Job: hold one end of a fixed 16 mm cross shaft under the base plate of a 37.5 kg floor robot. Both wheel arms and the brush deck swing on this shaft.

Datum is the shaft's end face, on its axis. The plate's underside is 50 mm above the axis. Two M5 studs point down from it, 17.2 mm inboard of the end face and 15 mm to each side of the axis. The shaft's end is tapped M5. The same screw also holds the deck's pivot, which bears against the outside of your part; the deck's side plate starts 22.8 mm outboard. Just inboard of the end face a wheel arm turns. Its eye reaches 15 mm ahead of the axis and 15 mm above it; from 15 mm behind the axis the arm's edge climbs to the plate's underside, which it meets 65 mm behind the axis.

When the wheels turn against each other at peak torque, your end of the shaft is pushed fore or aft with 117 N. A second support stands at the far end. We need 4,000 a year, for dusty indoor floors.

The load acts along the robot, so I put a flat sheet in that direction: an angle of 3 mm galvanised steel, laser-cut and folded once. At this volume that needs no tool of its own.

The foot turns inboard, over the wheel arm's eye, and leaves the outside free for the deck's pivot. It has two 5.5 mm holes for the studs. The upright has one 5.3 mm hole, through which the M5 screw clamps it between shaft and pivot.

The upright is 48 mm wide at the fold and tapers to 20 mm below the shaft. At the fold, 117 N on a lever of about 50 mm gives 5.9 N m, or 5 MPa on 48 x 3 mm. The studs, 30 mm apart, see about 200 N from it. They sit 18.7 mm inboard of the upright's middle, so the same 5.9 N m twists the foot: about 41 MPa of shear on its 48 x 3 mm. Mild steel bears it. Sideways the sheet is soft. The screwed shaft makes the two supports share a push, but doesn't keep them from leaning together. If the tyres grip sideways with 0.6 of the robot's weight, 220 N, each support takes 110 N: 5.5 N m at the fold, or 76 MPa across the 3 mm. The sheet bears that, so I add no gusset.

The part in OpenSCAD (millimetres):

```openscad
/*
Shaft hanger, as it stands on the robot's left.

x points outboard, y to the robot's back and z up from the floor. The brief's datum, the shaft's end face on its axis, is at (163.2, 0, 47).
*/

$fn = 96;

SIDES = [1, -1];  // left, right
FAR = 400;  // reach of a trimming cut
CLEAR_M5 = 5.5;  // clearance hole, ISO 273
PLATE_LOW = 97;
PLATE_TOP = 100;
WEB_X = 157;
BRACKET_T = 5;
SHAFT_AT = [-110, 47];
SHAFT_END = WEB_X + BRACKET_T + 1.2;
HANGER_STUDS = [for (s = SIDES) [146, s * 15]];

HANGER_T = 3;
HANGER_X = 136;  // inboard edge
HANGER_LOW = SHAFT_AT[1] - 11;
HANGER_W = 48;
TIP_HALF = 10;  // half width at the lower end, before rounding
TIP_R = 6;
TAPER_TOP = 82;
eps = 0.1;

// A block from its low corner to its high corner, which is rounded.
module bend_block(low, high, r) {
    hull() {
        polygon([low, [high[0], low[1]], [low[0], high[1]]]);
        translate([high[0] - r, high[1] - r]) circle(r);
    }
}

// Sheet bent with an inside radius of one thickness.
module folded() {
    rotate([90, 0, 0])
        linear_extrude(HANGER_W, center = true)
            difference() {
                bend_block([HANGER_X, HANGER_LOW],
                           [SHAFT_END + HANGER_T, PLATE_LOW], 2 * HANGER_T);
                bend_block([HANGER_X - eps, HANGER_LOW - eps],
                           [SHAFT_END, PLATE_LOW - HANGER_T], HANGER_T);
            }
}

// The hanger's outline across x, tapered to a rounded lower end.
module outline() {
    half = HANGER_W / 2;
    turn = atan2(TAPER_TOP - HANGER_LOW, half - TIP_HALF);
    hull() {
        for (s = SIDES)
            translate([s * (TIP_HALF - TIP_R * tan(turn / 2)), HANGER_LOW + TIP_R])
                circle(TIP_R);
        translate([-half, TAPER_TOP])
            square([HANGER_W, PLATE_TOP - TAPER_TOP]);
    }
}

difference() {
    intersection() {
        folded();
        rotate([90, 0, 90]) linear_extrude(FAR) outline();
    }
    for (p = HANGER_STUDS)
        translate([p[0], p[1], PLATE_LOW - 4])
            cylinder(d = CLEAR_M5, h = PLATE_TOP - PLATE_LOW + 4);
    translate([SHAFT_END - 1, 0, SHAFT_AT[1]])
        rotate([0, 90, 0])
            cylinder(d = 5.3, h = 5);
}
```
